- Needed: 1,200 a year, one at each wheel of a light electric vehicle.
- Job: the centre bolt pulls this piece against a bearing ring or a hub, and so holds the wheel on its shaft.
- Bolt: M12 x 30, head 18 mm across flats and 7.5 mm high, preload 40 kN. The shaft's thread is 24 mm deep.
- Seat: a flat steel ring whose bore is 25 mm. The shaft's end lies 1 mm below it.
- Beyond 37 mm diameter a neighbour turns at wheel speed and must not be touched.
- From the seat outward, 20 mm are free for this piece and the bolt's head together.
- It sits behind a wheel cap, where damp gets in.

Because the shaft ends short of the seat, this disc bridges a 25 mm opening and bends under the whole preload. Thickness is the real question. Across one half of the disc the moment is about 40,000 / π x 6.8 = 87,000 N·mm. The section, 33 less 13 mm wide, sees 260 MPa at 10 mm thick. At 8 mm it would see 406 MPa, over the 355 MPa yield of S355, and would dish and lose preload.

With the bolt's head it takes 17.5 of the 20 mm, and 19 mm of thread stay engaged.

The 33 mm diameter gives a 4 mm wide seat all round and stays 2 mm clear of the turning neighbour. The hole is 13 mm for the M12 bolt. A plain disc is laser-cut from plate, tumbled to take off the burr, and zinc plated against damp.

The part in CadQuery (millimetres):

```python
"""Hub washer."""

import cadquery as cq

HUB_WASHER_T = 10  # it spans the shaft's end, and stays flat under the centre bolt's preload
COLLAR_D = 33

result = cq.Workplane("XY").circle(COLLAR_D / 2).circle(13 / 2).extrude(HUB_WASHER_T)
```
